At each elbow and wrist of our delta robot a short shaft turns in the arm or platform, and carries one rod at each end. That is 1,200 shafts a year.

Measure from the shaft's middle. It runs in two 10 x 19 x 5 bearings, whose outer rings are held 11.8 mm apart by a sleeve of 17 mm bore. The rods' pins cross the shaft at right angles, 28 mm each side of the middle, and both point the same way. Each pin turns in two flanged bearings, 4 x 7 x 2.5, set ring to ring, with flanges 8.2 mm across and 0.6 mm thick on the outside. A fork with a 6 mm slot and 12 mm wide cheeks straddles them and swings 39° each way. Each rod pulls or pushes with up to 125 N. There must be no play, since the robot places parts to 0.2 mm.

The metal round each pin's bearings is the thinnest in the joint, so the shaft is 7075-T6. It is turned to 9.98 mm in a collet, then flats and eyes are milled.

A 12 mm collar, 11.6 mm long, sits between the inner rings. It is 0.2 mm shorter than the sleeve, so the rings can be bonded to the shaft under a light preload, which takes out the play. The ends are flattened to 4.4 mm from 17 mm outward, which lets the fork swing.

Each eye is 7.02 mm, for bonded outer rings, with an 8.3 mm spot face for the flange. The web between the spot faces is 3.6 mm and the flanges are 3.8 mm apart, so the web never spreads the bearings. At most 1.5 mm of metal stays beside the eye. The round bends most from the bearing's middle inward, where 125 N × 19.6 mm on 9.98 mm gives 25 MPa. The wall beside the eye is stressed harder: taken as a beam 7 mm long, built in at both ends, with 125 N at its middle, it sees 110 N mm on about 3.6 × 1.3 mm, or roughly 110 MPa. 7075-T6 yields near 500 MPa and has a fatigue strength of about 160 MPa, so both hold.

The part in build123d (millimetres):

```python
"""Cross shaft. Along z; its eyes are along x."""

from build123d import *

ROD_SPAN = 56
LEAD_IN = 0.3
BOSS_HALF = 11
BEARING_W = 5
RING_SINK = 0.1
SPACER_HALF = BOSS_HALF - RING_SINK - BEARING_W
SHAFT_D, SHAFT_HALF, SHAFT_END_R = 9.98, 33, 2
COLLAR_D, COLLAR_HALF = 12, SPACER_HALF - 0.1  # shorter than the sleeve: the inner rings are bonded under 20 N, which takes out the play
TONGUE_T, TONGUE_FROM, TONGUE_RUNOUT = 4.4, 17, 3
EYE_D, EYE_SINK_D, EYE_WEB = 7.02, 8.3, 3.6  # the outer rings are bonded in; the web is 0.2 thinner than the flanges are apart, so it never spreads them


def turned(*outline):
    """The half section of a round piece, from (radius, z) corners."""
    with BuildSketch(Plane.XZ) as section:
        Polygon(*outline, align=None)
    return section.sketch


def rounded(corners, radii):
    """A flat outline with a radius (or 0) at each corner."""
    with BuildSketch() as outline:
        Polygon(*corners, align=None)
        for corner, radius in zip(corners, radii):
            if radius:
                fillet(outline.vertices().sort_by_distance((*corner, 0))[0], radius)
    return outline.sketch


def eye_half():
    """Spot face, lead-in and bore, from the tongue's face down to its middle."""
    floor, radius = (EYE_WEB - TONGUE_T) / 2, EYE_D / 2
    with BuildPart() as eye:
        revolve(turned((0, 0), (EYE_SINK_D / 2, 0), (EYE_SINK_D / 2, floor), (radius + LEAD_IN, floor), (radius, floor - LEAD_IN), (radius, -TONGUE_T / 2), (0, -TONGUE_T / 2)), Axis.Z)
    return eye.part


collar, radius = COLLAR_HALF, SHAFT_D / 2
with BuildPart() as shaft:
    half = [(0, SHAFT_HALF), (radius, SHAFT_HALF), (radius, collar), (COLLAR_D / 2, collar)]
    section = rounded([*half, *[(r, -z) for r, z in reversed(half)]], [0, SHAFT_END_R, 0, 0, 0, 0, SHAFT_END_R, 0])
    revolve(Plane.XZ * section, Axis.Z)
    with BuildSketch(Plane.XZ):
        with GridLocations(TONGUE_T + 10, 2 * (TONGUE_FROM - TONGUE_RUNOUT) + 30, 2, 2):
            RectangleRounded(10, 30, TONGUE_RUNOUT)
    extrude(amount=SHAFT_D, both=True, mode=Mode.SUBTRACT)
    with Locations([Pos(side * TONGUE_T / 2, 0, end * ROD_SPAN / 2) * Rot(0, side * 90, 0) for side in (1, -1) for end in (1, -1)]):
        add(eye_half(), mode=Mode.SUBTRACT)

result = shaft.part
```
